Background: four short legs carry the deck of a pallet robot. This member links two of them across the robot and takes the ends of two lengthwise members.

Requirements, from the middle of the member:
- The legs are 60 mm square steel tubes, 460 mm apart between their facing sides, and 100 mm high between a plate at the foot and one at the head. Leave at least 25 mm free above and below for joining.
- Two 40 mm square tubes butt against its inner side, centred 120 mm each side of the middle. Each can push or pull with 1.5 kN when the conveyor drags a full pallet.
- The finished frame is powder-coated and baked.
- Indoors, dry.
- 300 a year.

The lengthwise members push it sideways, 110 mm from the leg faces. That is 1,500 x 110 = 165 N m. A 40 x 40 x 3 mm square tube has a section modulus near 4.8 cm³, so the stress is about 34 MPa, well inside S235.

The 40 mm side also matches the tubes that butt against it, and centred on a 100 mm leg it leaves 30 mm above and below for the welding torch.

The tube is sawn square to 460 mm and needs no other shaping, because it meets flat faces at both ends. Welding closes it, and trapped air would expand in the coating oven. One 7 mm hole at mid-length in the underside vents it, away from the joints at 120 mm.

The part in FreeCAD (millimetres):

```python
"""Cross tie. Its length runs along z, with the origin at its middle; its underside faces -y."""

import FreeCAD as App
import Part
from FreeCAD import Vector

VENT_HOLE = 7
TUBE, TUBE_WALL, TUBE_R, TIE = 60, 4, 6, (40, 3, 5)  # side, wall and corner radius
LEG_Y = 260
CROSS_TIE_L = 2 * LEG_Y - TUBE


def drill(shape, normal, d, depth, *points):
    """Holes from a plane, against its normal."""
    return shape.cut([Part.makeCylinder(d / 2, depth, p, -normal) for p in points])


def rounded_bar(length, side, r):
    bar = Part.makeBox(side, side, length, Vector(-side / 2, -side / 2, -length / 2))
    corners = [e for e in bar.Edges if e.BoundBox.ZLength > length / 2]
    return bar.makeFillet(r, corners)


def square_tube(length, side=TUBE, wall=TUBE_WALL, r=TUBE_R):
    tube = rounded_bar(length, side, r).cut(rounded_bar(length, side - 2 * wall, r - wall))
    return drill(tube, Vector(0, -1, 0), VENT_HOLE, wall, Vector(0, -side / 2, 0))  # vent for welding


result = square_tube(CROSS_TIE_L, *TIE)
Part.show(result)
```
